Half of a crate's long side, this see-through panel swings on two hinges and is lifted out by hand as part of a 3.3 kg wall set. The hinge axes are 289.5 mm apart, one 3 mm inside its inner face and one 3 mm outside its outer face, and the panel keeps 0.5 mm off both so that the neighbours can open straight. Cemented leaves, 270 mm high, reach 22 mm in from each axis. Tray plates 426 mm apart hold the top and bottom in channels at least 6.5 mm wide and 38 mm deep. Air must pass, but with the upper tray on, no opening may exceed 10 mm. A dog leans on it with 100 N. The yearly need is 600.

I rout the panel from 6 mm cast acrylic, 288.5 x 426 mm, which fits the channels and takes solvent cement at the hinges.

For lifting, a hand needs a far larger hole than the 10 mm allowed. I put a 120 x 25 mm hole so high that the upper tray's lip covers all but 5.5 mm of it. The 18.5 mm of sheet left above it carries the 3.3 kg easily.

Four slots of 200 x 6 mm at 35 mm pitch let in air. They end more than 20 mm from the hinge leaves and leave 88.5 mm of whole sheet at their level. A 100 N push at the lowest slot, 248 mm up, bends that section with 10,360 N·mm, about 20 MPa. Longer slots would give more air but cut into this. Every edge, the hand hole's too, has a 1 mm chamfer on both faces, kind to fingers and a lead into the trays.

The model, in CadQuery:

```python
"""Side panel."""

import cadquery as cq

LENGTH = 610
HEIGHT = 438
T = 6  # cast sheet, accepted from 5.6 to 6.35
EASE = 1  # chamfer on both faces, at every edge; it also leads the panel into the trays
LIP_PLAY = 0.5  # outside a wall; the thickest sheet leaves 0.15
KNUCKLE_R = 3
INNER_X = LENGTH / 2 - 2 * T - LIP_PLAY
CORNER_X = INNER_X - KNUCKLE_R
FOLD_GAP = 1
WALL_H, WALL_R = HEIGHT - 2 * T, 2
SIDE_W = CORNER_X - FOLD_GAP
SLOT_W, SLOT_PITCH, SLOTS = 6, 35, 4
SIDE_SLOT_L = 200
WALL_SLOT_Z = 359
HAND_L, HAND_H, HAND_R, HAND_Z = 120, 25, 5, 401


def vent_places(top_z):
    """Centres of a panel's slots, from its lower edge."""
    return [(0, top_z - T - k * SLOT_PITCH) for k in range(SLOTS)]


def eased(sheet):
    """A piece of sheet with every edge chamfered on both faces."""
    return sheet.faces("|Z").edges().chamfer(EASE)


vents = (
    cq.Workplane("XY")
    .pushPoints(vent_places(WALL_SLOT_Z))
    .slot2D(SIDE_SLOT_L, SLOT_W)
    .extrude(T)
)

hand_hole = (
    cq.Workplane("XY")
    .center(0, HAND_Z - T)
    .rect(HAND_L, HAND_H)
    .extrude(T)
    .edges("|Z")
    .fillet(HAND_R)
)

panel = (
    cq.Workplane("XY")
    .center(0, WALL_H / 2)
    .rect(SIDE_W, WALL_H)
    .extrude(T)
    .edges("|Z")
    .fillet(WALL_R)
    .cut(vents)
    .cut(hand_hole)
)

result = eased(panel)
```
